- Supports one end of a removable electronics shelf between a hull's two side walls.
- Measured from the wall: the shelf's edge is at 15 mm, and its two M6 screws are at 25 mm, 120 mm apart along the wall. They go in from above, through 4 mm of sheet.
- The shelf's underside sets the height of the support's top.
- A reinforcing plate on the wall begins 34 mm lower.
- Gearboxes are lifted out past the support, with their hollow shafts towards the wall, so nothing may stand more than 39 mm from the wall.
- Load: up to 8 kg for the full shelf, shared by two supports and shaken on stairs.
- 120 a year.

With about 4 kg on each support, strength decides little; the screws do. Nobody can reach a nut under the shelf, so the thread belongs in the support itself.

A piece of S235 flat bar does this, 160 × 35 × 10 mm, sawn to length, tapped and welded to the wall. Its 10 mm gives an M6 thread of 1.7 diameters, where sheet would need a nut welded on. The 35 mm width puts 10 mm of metal beyond the screws' centres and gives the shelf 20 mm to lie on. It also stays 4 mm inside the 39 mm past which the gearboxes are lifted; the next width of flat bar, 40 mm, would be too wide. At each end, 20 mm remain from the screw's centre.

The model, in CadQuery:

```python
"""Shelf ledge. The origin is the middle of its top face; the wall is at y = +17.5."""

import cadquery as cq

SIDES = (-1, 1)  # left, right
SIDE_T = 5
HULL_HALF = 255
WALL_Y = HULL_HALF - SIDE_T
SHELF_SCREWS = (120, 450)
SHELF_LEDGE = (160, 35, 10)


def grid(spacing, centre=(0, 0)):
    """The corners of a rectangle; a spacing of 0 gives a pair."""
    return sorted({(centre[0] + i * spacing[0] / 2, centre[1] + j * spacing[1] / 2) for i in SIDES for j in SIDES})


LEDGE_HOLES = grid((SHELF_SCREWS[0], 0), (0, SHELF_SCREWS[1] / 2 - WALL_Y + SHELF_LEDGE[1] / 2))

result = (
    cq.Workplane("XY")
    .rect(SHELF_LEDGE[0], SHELF_LEDGE[1])
    .extrude(-SHELF_LEDGE[2])
    .pushPoints(LEDGE_HOLES)
    .hole(6)
)
```
